- Lid over the camera and avionics bay of a survey aircraft, opened by hand in the field, without tools.
- Opening, from its front edge: 268 long, 112 wide, corners of radius 22.
- It rests on a soft rim 5 wide, 3 above the opening's seat. The rim's inner edge lies 10 inside the opening in front and at the sides, and 20 behind.
- Its top continues the fuselage: a rounded square, 197 wide in front and 164 behind, with its crown 31 above the seat in front and 16 behind.
- In front, a tongue 30 wide and 1.5 thick reaches 9 forward under the fuselage's edge.
- Behind, on the centreline, hangs a spring clip 14 wide. Its body takes 13.5 from the rear edge; its top flange, 1.4 thick, reaches 22 from that edge.
- One hand presses the clip and lifts the lid.
- Air suction: up to 12 N at 25 m/s. Rain and sun.
- 500 a year.

Suction of 12 N over a lid this size is little, so foam is enough, and steam moulding gives the curved top directly. The mould parts on the flat underside, from which the lid is hollowed to a 5 mm skin. Upright walls would drag in the mould and scuff the foam, so the sides, rear, hollow, clip slot and pockets have 2 degrees of draft. It leaves the underside's outline and the clip's room at full size, so that the lid still lies fully on its rim and the clip fits. Only the tongue's recess is upright: at 1.5 mm deep it comes off without draft.

I leave it solid where forces enter: above the tongue's recess, and round the clip's slot. Two finger pockets, 16 x 22 mm at the floor, flank the clip, so that thumb and finger can grip the lid while another finger presses the spring.

At its underside the lid has 0.5 mm of gap all round. The draft opens it upward, to 1.4 mm at most along the sides and 1 mm behind. Its front face leans back 6 degrees; an upright face would jam against the fuselage as the rear swings up about the tongue.

The part in FreeCAD (millimetres):

```python
"""Payload hatch. y runs aft from the wing's leading edge and z up from the thrust line: the opening's front edge is at y = 202, its seat at z = 60."""

import math
import FreeCAD as App
import Part
from FreeCAD import Vector

THRUST_Z = 93  # top of the blank that the lid is cut from, just above the fuselage's crown
FAR = 130  # reach of a cut that runs right out of the fuselage
GAP = 0.2  # glue gap round what is let into foam
PLAY = 0.3  # at each side of the clip
NOSE_Y, TAIL_Y, NOSE_D = -245, 862, 82
HULL = [(NOSE_Y, NOSE_D / 2, NOSE_D / 2, 2), (-230, 50, 51, 2.2), (-205, 62, 63, 2.6), (-165, 77, 76, 3.1), (-105, 91, 86, 3.6),
        (-20, 99, 91, 4), (100, 100, 91, 4), (220, 98, 91, 4), (340, 92, 86, 3.9), (460, 83, 77, 3.6), (600, 68, 63, 3.1),
        (740, 51, 47, 2.5), (TAIL_Y, 35, 34, 2)]
HULL_DRAFT = 1.5
WALL = 5  # foam wall
DRAFT = 2  # of the lid's walls, so that it leaves the steam mould
HATCHES = {"Battery": (-168, 62, 60, 60), "Payload": (202, 470, 56, 60), "Antenna": (510, 626, 40, 45)}
HATCH_R = 22
HATCH_GAP = 0.5
LEDGE = 10
REAR_LEDGE = 20
RIM_T = 3
HATCH_BEVEL = 6
TONGUE_W = 30
TONGUE_L = 28
TONGUE_OUT = 9
TONGUE_T = 1.5
CLIP_W = 14
CLIP_T = 1.4
CLIP_L = 13.5
CLIP_FLANGE = 22
PINCH_X, PINCH_Y, PINCH_DEPTH = (11, 27), (-28, -6), 7  # two finger pockets, from the rear edge of each hatch
NOSE_SPIGOT = 14


def slab(x, y, z):
    """A block between two limits on each axis."""
    return Part.makeBox(x[1] - x[0], y[1] - y[0], z[1] - z[0], Vector(x[0], y[0], z[0]))


def flared(x, y, z):
    """A block that widens upward by the draft."""
    wires = []
    for height in z:
        grow = (height - z[0]) * math.tan(math.radians(DRAFT))
        x0, x1, y0, y1 = x[0] - grow, x[1] + grow, y[0] - grow, y[1] + grow
        wires.append(Part.makePolygon([Vector(x0, y0, height), Vector(x1, y0, height), Vector(x1, y1, height),
                                       Vector(x0, y1, height), Vector(x0, y0, height)]))
    return Part.makeLoft(wires, True, True)


def rounded(x, y, z, r):
    """The outline of a rounded rectangle at height z."""
    centres = [(x[1] - r, y[1] - r), (x[0] + r, y[1] - r), (x[0] + r, y[0] + r), (x[1] - r, y[0] + r)]
    arcs = [Part.makeCircle(r, Vector(a, b, z), Vector(0, 0, 1), 90 * k, 90 * k + 90) for k, (a, b) in enumerate(centres)]
    edges = []
    for arc, following in zip(arcs, arcs[1:] + arcs[:1]):
        edges += [arc, Part.makeLine(arc.Vertexes[-1].Point, following.Vertexes[0].Point)]
    return Part.Wire(edges)


def about(middle, size):
    return middle - size / 2, middle + size / 2


def hull_row(y):
    """Half width, half height and fullness at y, on curves through the rows that never overshoot them."""
    rates = [[(v - u) / (b[0] - a[0]) for u, v in zip(a, b)] for a, b in zip(HULL, HULL[1:])]
    slopes = [rates[0], *([2 * p * q / (p + q) if p * q > 0 else 0 for p, q in zip(a, b)] for a, b in zip(rates, rates[1:])), rates[-1]]
    k = min(max(sum(row[0] <= y for row in HULL) - 1, 0), len(HULL) - 2)
    step = HULL[k + 1][0] - HULL[k][0]
    t = (y - HULL[k][0]) / step
    return [(1 + 2 * t) * (1 - t) ** 2 * a + t * (1 - t) ** 2 * step * p + t * t * (3 - 2 * t) * b + t * t * (t - 1) * step * q
            for a, b, p, q in zip(HULL[k], HULL[k + 1], slopes[k], slopes[k + 1])][1:]


def spline(points, start, end):
    """A cubic spline through evenly timed points, with the given velocities at its ends."""
    last = len(points) - 1
    poles = [points[0], points[0] + start * (1 / 3), *points[1:-1], points[-1] - end * (1 / 3), points[-1]]
    for _ in range(60):  # settles the inner poles until the curve meets every point
        for k in range(1, last):
            before, after = 1 / 4 if k == 1 else 1 / 6, 1 / 4 if k == last - 1 else 1 / 6
            poles[k + 1] = (points[k] - poles[k] * before - poles[k + 2] * after) * (1 / (1 - before - after))
    curve = Part.BSplineCurve()
    curve.buildFromPolesMultsKnots(poles, [4] + [1] * (last - 1) + [4], [float(k) for k in range(last + 1)], False, 3)
    return curve.toShape()


def hull_section(y, wall, seam):
    """A rounded square of two splines that meet at x = seam and lean in from there by the draft."""
    (w, h, n), (w1, h1, _) = hull_row(y), hull_row(y + 1)
    w, h = w - wall * math.hypot(1, w1 - w), h - wall * math.hypot(1, h1 - h)
    edges = []
    for reach in (w - seam, -w - seam):
        lean, turns = math.tan(math.radians(HULL_DRAFT)) * abs(reach), [k * math.pi / 400 for k in range(401)]
        rise = [math.sin(t) ** (2 / n) if 0 < k < 400 else 0 for k, t in enumerate(turns)]
        fine = [Vector(seam + reach * r, y, (h - lean * r) * math.copysign(abs(math.cos(t)) ** (2 / n), math.cos(t))) for t, r in zip(turns, rise)]
        run = [0]
        for a, b in zip(fine, fine[1:]):
            run.append(run[-1] + (b - a).Length)
        points = [fine[0]]
        for k in range(1, 12):
            s = run[-1] * k / 12
            i = sum(r <= s for r in run) - 1
            points.append(fine[i] + (fine[i + 1] - fine[i]) * ((s - run[i]) / (run[i + 1] - run[i])))
        points.append(fine[-1])
        ways = [Vector(way * reach, 0, -lean).normalize() * (run[-1] / 12) for way in (1, -1)]
        edges.append(spline(points, *ways))
    return Part.Wire(edges)


def hull(wall=0, seam=0):
    """The fuselage's skin, or the room a wall inside it. Sections lie closer together at the nose."""
    front, rear = NOSE_Y + (NOSE_SPIGOT if wall else 0), TAIL_Y - wall
    sections = [hull_section(front + (rear - front) * (0.2 * k / 24 + 0.8 * (k / 24) ** 2), wall, seam) for k in range(25)]
    return Part.makeLoft(sections, True, False, False, 8)


def hatch_outline(name, z, inset=0, rear_inset=None, lean=0):
    front, rear, half, _ = HATCHES[name]
    front, rear = front + inset + lean, rear - (inset if rear_inset is None else rear_inset)
    return rounded(about(0, 2 * (half - inset)), (front, rear), z, HATCH_R - inset)


def clip_origin(name):
    """y and z of the top of a hatch's rear edge."""
    rear = HATCHES[name][1]
    return rear, round(hull_row(rear)[1])


def block(x, y, z, grow=0):
    return rounded((x[0] - grow, x[1] + grow), (y[0] - grow, y[1] + grow), z, 3 + grow)


name = "Payload"

front, rear, _, seat = HATCHES[name]
under, top, pinch = seat + RIM_T, clip_origin(name)[1], [rear + y for y in PINCH_Y]
draft = (THRUST_Z - under) * math.tan(math.radians(DRAFT))  # what a wall leans in from the underside to the top of the blank

hollow = Part.makeLoft([hatch_outline(name, under, LEDGE, REAR_LEDGE + 2),
                        hatch_outline(name, THRUST_Z, LEDGE + draft, REAR_LEDGE + 2 + draft)], True, True)
hollow = hollow.cut(flared(about(0, TONGUE_W + 8), (front, front + TONGUE_L - TONGUE_OUT + 4), (under, FAR)))
hollow = hollow.cut(flared(about(0, 2 * PINCH_X[1] + 8), (pinch[0] - 4, rear), (under, FAR)))
hollow = hollow.common(hull(WALL))

lean = (THRUST_Z - under) * math.tan(math.radians(HATCH_BEVEL))
lid = Part.makeLoft([hatch_outline(name, under, HATCH_GAP),
                     hatch_outline(name, THRUST_Z, HATCH_GAP + draft, lean=lean - draft)], True, True)
lid = lid.common(hull())
lid = lid.cut(hollow)
lid = lid.cut(slab(about(0, TONGUE_W + GAP), (front, front + TONGUE_L - TONGUE_OUT), (seat, under + TONGUE_T)))
for reach, floor in ((CLIP_L, under), (CLIP_FLANGE + GAP, top - CLIP_T)):
    lid = lid.cut(flared(about(0, CLIP_W + 2 * PLAY), (rear - reach, rear), (floor, FAR)))
floor = round(hull_row(pinch[1])[1]) - PINCH_DEPTH
for way in (1, -1):
    across = [way * x for x in PINCH_X][::way]
    pocket = Part.makeLoft([block(across, pinch, floor),
                            block(across, pinch, floor + FAR, FAR * math.tan(math.radians(DRAFT)))], True, True)
    lid = lid.cut(pocket)

result = lid
Part.show(result)
```
